- Holds and guides a hand-set rod in the port bow of a pool robot; the rod slides 54 mm and must stay where it is put.
- Datum: the rod's axis, x outboard, y aft; heights from the keel; mm.
- Rod: 20 across, with a flat 6.5 aft of the axis. It must not turn.
- Frame: a flat roof at z 196 with two screw bosses at (−31, 3) and (−25, 22), 10 deep, for 2.9 x 13 screws. Below, a looser sleeve steadies the rod from z 88 to 131.6.
- Spring plunger, M5 x 0.8 and 12 long, from ahead at z 143; adjustable.
- Stop screw, 2.9 x 13, from aft at z 143, with its point on the axis.
- Load: 20 N aft at the lowered rod's tip, at z −42; its top is then at z 148.
- Wet and sandy, in the shade of the deck. 20,000 a year.

Lowered, the rod has only its top 16 mm in the socket. The load at its tip levers over the sleeve's lower edge, so the top presses the socket with 20 × 130 / 60 = 43 N. To catch it that low, the socket is a tube that hangs from the roof almost down to the sleeve.

Acetal slides without grease and holds a cut thread, so one injection moulding does for guide, detent and stop. The bore is 20.3 mm at its lower end and opens upward by half a degree for the core. The outside tapers the same way, which keeps the wall at 2.6 mm. A flat in the bore stops the rod from turning.

A 4 mm plate reaches inboard to both bosses and leaves 9 mm of each screw in the frame. Ahead, a boss 9.6 mm across at its root is tapped M5, so the plunger can be set from outside. The boss aft ends 13 mm from the axis, which brings the stop screw's point exactly to it.

The model, in CadQuery:

```python
"""Port rod socket."""

import math
import cadquery as cq

DRAFT = 1
COVE, RIB_COVE = 1.25, 0.7  # radii of the inside corners between walls, and at the roots of ribs and bosses
PILOT = 2.3
CLEAR = 3.3
BOSS = 6.6
ROOF_Z = 196  # the frame's flat roof, on which the plate lies
ROD_AT = (131, -194)
ROD_D = 20
ROD_FLAT = 6.5
DETENT_Z, SOCKET_Z, SOCKET_D, SOCKET_T = 143, 132, 26.6, 4
SOCKET_SCREWS = [(100, -191), (106, -172)]
PLUNGER_D = 5
STOP_SEAT = 13  # from the rod's axis to the stop screw's head


def tan(degrees):
    return math.tan(math.radians(degrees))


def rod_section(plane, d, flat):
    """Round, with a flat at the back that keeps the rod from turning."""
    x = math.sqrt((d / 2) ** 2 - flat**2)
    return plane.moveTo(-x, flat).threePointArc((0, -d / 2), (x, flat)).close()


def drafted(d, flat, z0, z1, draft):
    """The rod's section at the height z0, drawn down to z1 with draft."""
    inset = (z0 - z1) * tan(draft)
    start = rod_section(cq.Workplane("XY", origin=(0, 0, z0)), d, flat)
    return rod_section(start.workplane(offset=z1 - z0), d - 2 * inset, flat - inset).loft()


def make_port_rod_socket(tapped=PLUNGER_D):
    """On the rod's axis, at its height in the robot"""
    top, screws = ROOF_Z + SOCKET_T, [(x - ROD_AT[0], y - ROD_AT[1]) for x, y in SOCKET_SCREWS]
    lean = (top + 1 - SOCKET_Z) * tan(0.5)

    # the plate, and the socket that hangs from it
    ends = cq.Sketch().arc((0, 0), SOCKET_D / 2 + COVE + 0.5, 0, 360)
    for spot in screws:
        ends = ends.arc(spot, 5, 0, 360)
    socket = cq.Workplane("XY", origin=(0, 0, ROOF_Z)).placeSketch(ends.hull()).extrude(SOCKET_T)
    socket = socket.union(drafted(SOCKET_D, ROD_FLAT + 3.3, ROOF_Z, SOCKET_Z, 0.5))
    reach = SOCKET_D / 2 + 1
    socket = socket.edges(
        cq.selectors.BoxSelector((-reach, -reach, ROOF_Z - 0.1), (reach, reach, ROOF_Z + 0.1), boundingbox=True)
    ).fillet(COVE)

    # the bosses for the plunger and the stop screw
    plunger_boss = (
        cq.Workplane("XZ", origin=(0, 2 - ROD_D / 2, DETENT_Z))
        .circle((PLUNGER_D + 4.6) / 2)
        .extrude(19 + 2 - ROD_D / 2, taper=DRAFT)
    )
    stop_boss = (
        cq.Workplane("ZX", origin=(0, ROD_FLAT, DETENT_Z))
        .circle(BOSS / 2)
        .extrude(STOP_SEAT - ROD_FLAT, taper=DRAFT)
    )
    socket = socket.union(plunger_boss).union(stop_boss)
    plunger_root = cq.selectors.BoxSelector((-6, -14, DETENT_Z - 6), (6, -11, DETENT_Z + 6), boundingbox=True)
    stop_root = cq.selectors.BoxSelector((-4, 9, DETENT_Z - 4), (4, 10, DETENT_Z + 4), boundingbox=True)
    socket = socket.edges(plunger_root + stop_root).fillet(RIB_COVE)

    # the rod's bore and the screw holes
    bore = drafted(ROD_D + 0.3 + 2 * lean, ROD_FLAT + 0.15 + lean, top + 1, SOCKET_Z - 0.1, 0.5)
    plunger_hole = cq.Workplane("XZ", origin=(0, 0, DETENT_Z)).circle(tapped / 2).extrude(20)
    stop_hole = cq.Workplane("ZX", origin=(0, 0, DETENT_Z)).circle(PILOT / 2).extrude(STOP_SEAT)
    screw_holes = cq.Workplane("XY", origin=(0, 0, ROOF_Z)).pushPoints(screws).circle(CLEAR / 2).extrude(SOCKET_T)
    return socket.cut(bore).cut(plunger_hole).cut(stop_hole).cut(screw_holes)


result = make_port_rod_socket()
```
